- This part joins two thumb links to a prosthetic fingertip, so that the links turn the tip.
- Datum: centre of the fingertip's rear face, x forward, y toward the nail, z along the hinge axes.
- The fingertip has a socket 4.3 mm square and 7 mm deep, with a 0.7 mm lead-in, and an M2 screw across it at x = 4.
- Drive bar: on the -z side, turns on a pin with a 3.015 mm shank at (-4.7, -0.1). It is 3 mm thick, and its eye has a 2.9 mm radius.
- Rocker bar: turns on a 3.9 mm bush clamped by an M2.5 screw at (-4.4, 4.4), on the opposite side. The two bars' faces are 7.1 mm apart, and a 0.3 mm washer lies between each and this part.
- A toe on the drive bar must be stopped when the thumb is closed. Its flat edge then points 55° palmward of x, in line with the drive bar's pin. The toe reaches 5.3 mm from the pin's axis, and has a 1 mm radius at its root and 0.8 mm at its tip.
- Load: 2 N m against that stop.
- Rinsed daily; 200 made each year.

The two hinges face opposite ways and only 4.6 mm apart, so the body is a solid block, 6.5 mm thick and 7.6 mm long, milled from cold-drawn 304 flat bar, +C800. Between the pin's hole and the bush's seat 1.1 mm of steel remains. A pilot 0.5 mm deep centres the bush, so the thread does not locate the hinge.

On the drive bar's side a small anvil stands out of the block to meet the toe's flat edge. It is hollowed to a 3.3 mm radius round the pin, which clears the bar's eye, but not the radius at the toe's root. A sharp inner corner on the anvil would run 0.12 mm into that radius, so the tip would stop about 2° early, and on an edge. That corner therefore has a 0.5 mm chamfer: the toe's root radius ends 3.77 mm from the pin's axis, and the anvil's flat begins at 3.8 mm.

The toe then lands about 4.15 mm from the pin's axis. There 2 N m presses with about 480 N, 1.8 mm above the block, and bends the anvil's root to about 350 MPa. Soft 304 yields at about 210 MPa, the cold-drawn bar at 500 MPa.

The stem is 4 mm square and fills the socket's 7 mm. Its roots toward the nail and the palm are rounded at about 1 mm where it leaves the block, and the socket's lead-in makes room for them. An M2 thread across the stem takes the fingertip's screw.

The model, in CadQuery:

```python
"""Thumb carrier. A block with a stem. Below it, against the cap, stands the anvil of the drive bar's toe."""

import math

import cadquery as cq

LINK = 3  # thickness of every link
CORNER_R = 0.8
M2 = 2
M25 = 2.5
EYE_D, EYE_LEAD = 4, 0.2  # eyes are reamed
GAP = 0.3
SHANK_D = 3
PILOT = 0.5
TAP_RELIEF_D, TAP_RELIEF = 3.2, 2.5  # behind the screws' threads
ANVIL_R = 3.3
ANVIL_CHAMFER = 0.5  # clears the radius at the toe's root
SIDE_Z, LUG_Z = 7, 0.5  # the faces that the rocker bar and the drive bar lie against
DRIVE_Z = LUG_Z - GAP - LINK
THUMB_F, THUMB_G = (105.7, -39.2), (109.5, -36.6)  # carrier: drive bar, rocker bar
THUMB_CURL = 30.3
THUMB_TOE = (THUMB_F, 223, 5.3, -2, 0)  # the drive bar's toe (pin, direction, reach, right edge, left edge), which lands under the carrier when the thumb is closed
THUMB_CAP_ANGLE = -52
THUMB_CAP_AT = cq.Location((108.7, -42.8, 0), (0, 0, 1), THUMB_CAP_ANGLE)
THUMB_MID = (LUG_Z + SIDE_Z) / 2
STEM = 4
STEM_LENGTH = 7
CAP_SCREW_AT = 4
THUMB_CARRIER = [(-0.1, -4.3, 0.5), (-7.7, -4.3, 3.4), (-7.7, 7.4, 3.2), (-0.1, 7.4, 1)]  # from the cap's rear face
STEM_ROOT_R = 1.05


def outline(corners):
    """The face inside a list of corners."""
    points = [(x, y) for x, y, _ in corners]
    shape = cq.Sketch().polygon(points + points[:1])
    for x, y, radius in corners:
        shape = shape.reset().vertices(cq.selectors.NearestToPointSelector((x, y, 0))).fillet(radius)
    return shape.reset()


def seen_from(place, point):
    """A point of a digit's frame in the XY plane of that place."""
    return (place.inverse * cq.Location((*point, 0))).toTuple()[0][:2]


def beside(pin, angle, along, left):
    """The point so far along a direction from a pin, and so far to its left."""
    c, s = math.cos(math.radians(angle)), math.sin(math.radians(angle))
    return pin[0] + along * c - left * s, pin[1] + along * s + left * c


pin, screw = seen_from(THUMB_CAP_AT, THUMB_F), seen_from(THUMB_CAP_AT, THUMB_G)
closed = THUMB_TOE[1] + THUMB_CURL - THUMB_CAP_ANGLE
wall = pin[0] + ANVIL_R
# the anvil's 45 degree chamfer, from its hollow to its flat
lip = closed + 45 - math.degrees(math.acos((ANVIL_R + ANVIL_CHAMFER) / math.sqrt(2) / ANVIL_R))
root = THUMB_CARRIER[0][0]
stem = [(root, STEM / 2, STEM_ROOT_R), (STEM_LENGTH, STEM / 2, CORNER_R), (STEM_LENGTH, -STEM / 2, CORNER_R), (root, -STEM / 2, STEM_ROOT_R)]
top, bottom = SIDE_Z - THUMB_MID, LUG_Z - THUMB_MID

# block and stem
carrier = (
    cq.Workplane("XY", origin=(0, 0, bottom))
    .placeSketch(outline(THUMB_CARRIER + stem))
    .extrude(SIDE_Z - LUG_Z)
)

# anvil, within the block's outline
anvil_plane = cq.Workplane("XY", origin=(0, 0, DRIVE_Z - THUMB_MID))
anvil = (
    anvil_plane
    .moveTo(wall, pin[1])
    .threePointArc(beside(pin, (lip + 360) / 2, ANVIL_R, 0), beside(pin, lip, ANVIL_R, 0))
    .lineTo(*beside(pin, closed, ANVIL_R + ANVIL_CHAMFER, THUMB_TOE[4]))
    .lineTo(*beside(pin, closed, 8, THUMB_TOE[4]))
    .lineTo(2, -8)
    .lineTo(2, STEM / 2)
    .lineTo(wall, STEM / 2)
    .close()
    .extrude(LUG_Z - DRIVE_Z)
)
block = (
    cq.Workplane("XY", origin=(0, 0, DRIVE_Z - THUMB_MID))
    .placeSketch(outline(THUMB_CARRIER))
    .extrude(LUG_Z - DRIVE_Z)
)
carrier = carrier.union(anvil.intersect(block))

# the stem is as thick as it is wide
for z in (-1, 1):
    carrier = carrier.cut(
        cq.Workplane("XY").box(30, 30, STEM, centered=(False, True, True)).translate((root, 0, z * STEM))
    )

# from below: relief behind the screw's thread, seat of the pin
below = cq.Workplane(cq.Plane((0, 0, bottom), (1, 0, 0), (0, 0, -1)))
carrier = (
    carrier.copyWorkplane(below)
    .pushPoints([(screw[0], -screw[1])])
    .hole(TAP_RELIEF_D, TAP_RELIEF)
    .pushPoints([(pin[0], -pin[1])])
    .cskHole(SHANK_D, SHANK_D + 2 * EYE_LEAD, 90)
)

# from above: thread with a pilot for its bush, cap screw
carrier = (
    carrier.copyWorkplane(cq.Workplane("XY", origin=(0, 0, top)))
    .pushPoints([screw])
    .cboreHole(M25, EYE_D, PILOT)
    .pushPoints([(CAP_SCREW_AT, 0)])
    .hole(M2)
)

result = carrier
```
